- A pivot for three swinging sun shades on a sextant. Each must stay where it is left and not drag the next.
- Datum: the inner face of a bracket's upright, 4 mm thick, with a 5 mm hole. An M4 nut, 3.2 mm high, goes on its far side, and an M2 set screw points at the axis inside the upright.
- Stacked from the datum: four washers 0.8 mm thick, alternating with three shades 4 mm thick, then a spring washer 10 mm across, 0.7 mm high when squeezed. Total 15.9 mm.
- The shades have 5 mm round holes. The washers' holes are 4.02 x 5.1 mm and must not turn.
- The nut sets the friction, by squeezing the stack.
- Salt spray, finger loads only.
- Two per instrument, 800 a year.

The shaft has to be round for the shades and flat-sided for the washers. I turn it to 4.96 mm from stainless 316 and mill two flats 4 mm apart. The washers then can't turn, so one shade's movement isn't passed to the next. One flat also takes the set screw, which stops the shaft itself from turning.

The M4 end is no wider than the flats, so every washer slides over it. A head 10 mm across and 2 mm high backs the spring washer.

The body is 19.1 mm long, so its shoulder ends 0.8 mm inside the upright. If it came through, the nut would tighten on the shoulder and the stack would stay loose. As it is, the nut pulls the head against the spring and sets the friction. Passivation finishes it for salt.

CAD program (CadQuery, mm):

```python
"""Shade shaft. Its two flats key the spacers, and one takes the bracket's set screw.
The head's underside is z = 0, 15.9 mm from the upright's inner face, and the M4 end points to -z."""

import cadquery as cq

PITCH = {2: 0.4, 2.5: 0.45, 3: 0.5, 4: 0.7, 5: 0.8}  # ISO coarse threads
PLAY = 0.04  # comes off every shaft that runs
UPRIGHT_T = 4
AXLE_D, AXLE_FLAT, AXLE_L, AXLE_HEAD = 5, 2, 28.5, (10, 2)  # diameter, axis to flat, length under the head with the M4 end, head
SHADE_T = 4
SPACER_T = 0.8
WAVE_GAP = 0.7
STACK = 3 * SHADE_T + 4 * SPACER_T + WAVE_GAP
AXLE_BODY = STACK + UPRIGHT_T - 0.8  # its shoulder stays inside the upright, so that the nut draws on the stack


def turned(*profile):
    """A revolve about z through (diameter, z) corners."""
    return (
        cq.Workplane("XZ")
        .polyline([(d / 2, z) for d, z in profile])
        .close()
        .revolve(360, (0, 0), (0, 1))
    )


def relief(d, pitch):
    """The diameter and the width of a thread's relief."""
    return round(d - 1.4 * pitch, 1), max(1.5 * pitch, 1)


def stud(d, pitch, length):
    """The outline of a thread that hangs from a shoulder at z = 0, from its tip up through its relief."""
    root, width = relief(d, pitch)
    return [(0, -length), (root, -length), (d, (d - root) / 2 - length), (d, -width), (root, -width), (root, 0)]


(across, high), d = AXLE_HEAD, AXLE_D - PLAY
axle = turned(
    *[(size, z - AXLE_BODY) for size, z in stud(4, PITCH[4], AXLE_L - AXLE_BODY)],
    (d, -AXLE_BODY), (d, 0),
    (across, 0), (across, high - 0.4), (across - 0.8, high), (0, high),
)
flats = (
    cq.Workplane("XY", origin=(0, 0, -AXLE_BODY))
    .pushPoints([(side * (AXLE_FLAT + d) / 2, 0) for side in (-1, 1)])
    .rect(d - AXLE_FLAT, 2 * d)
    .extrude(AXLE_BODY - 0.3)
)

result = axle.cut(flats)
```
